Two circuit boards lie side by side on an aluminium tray in a survey boat. Drips from the deck above, or spray when the hatch is open, must not fall on them.

Datum: the middle of the pair, on the tray's floor.
- Boards: together 182 across the boat and 82 along it, their tops 10 up.
- Leads rise from the boards and leave to both sides, in layers up to 59 high. They are plugged in before this part goes on, and stay plugged when it comes off.
- The tray's sides stand 102 either side of the middle.
- A foam block hangs 67 above the floor.
- M3 threads are ready in the floor, at 70 either side and 50 ahead and behind.
- Air should reach the boards.
- No load but handling. 60 a year.

The leads are there first, so the cover must come straight down over them. I make a box, 192 × 90 mm and 64 mm high, open below. Each end has a gate 78 mm wide and 60 mm high, also open at the bottom, so the leads slip in as the hood is lowered. The gates let air through too. They leave a strip 4 mm high, roof included, which keeps the ends in shape.

The boards have 2.4 mm of room ahead and behind and 3.4 mm at the sides. The height clears the top layer of leads, with 3 mm left under the foam.

With no load to carry, 1.6 mm walls are enough, and they keep the mass down. Four lugs, 2 mm thick, stand out from the front and back walls over the threads in the floor, so the screws stay outside the covered space.

It is printed in PA12: electrically insulating, and free of tooling at this volume.

The part in build123d (millimetres):

```python
"""Splash hood. Over both boards. The leads pass through gates that are open below, so it goes on after them."""

from build123d import *

EDGE_R, ROOT_R = 5, 3
LUG_T = 2
HOOD_W, HOOD_L, HOOD_H, HOOD_T, HOOD_HOLES, GATE_W, GATE_H = 192, 90, 64, 1.6, (140, 100), 78, 60
CLEAR = {3: 3.4, 4: 4.5}
SIDES = (1, -1)  # port, starboard


def corners(size):
    return [(x * size[0] / 2, y * size[1] / 2) for x in SIDES for y in SIDES]


with BuildPart() as p:
    with BuildSketch():
        RectangleRounded(HOOD_W, HOOD_L, EDGE_R)
    extrude(amount=HOOD_H)
    fillet(p.faces().sort_by(Axis.Z)[-1].edges(), ROOT_R)
    with BuildSketch():
        with Locations(*corners(HOOD_HOLES)):
            RectangleRounded(9, HOOD_HOLES[1] - HOOD_L + 2, 2)
    extrude(amount=LUG_T)
    with BuildPart(mode=Mode.SUBTRACT) as room:
        with BuildSketch():
            RectangleRounded(HOOD_W - 2 * HOOD_T, HOOD_L - 2 * HOOD_T, EDGE_R - HOOD_T)
        extrude(amount=HOOD_H - HOOD_T)
        fillet(room.faces().sort_by(Axis.Z)[-1].edges(), ROOT_R - HOOD_T)
    with BuildSketch(Plane.YZ):
        RectangleRounded(GATE_W, 2 * GATE_H, EDGE_R)
    extrude(amount=HOOD_W, both=True, mode=Mode.SUBTRACT)
    with Locations(*corners(HOOD_HOLES)):
        Hole(CLEAR[3] / 2)

result = p.part
```
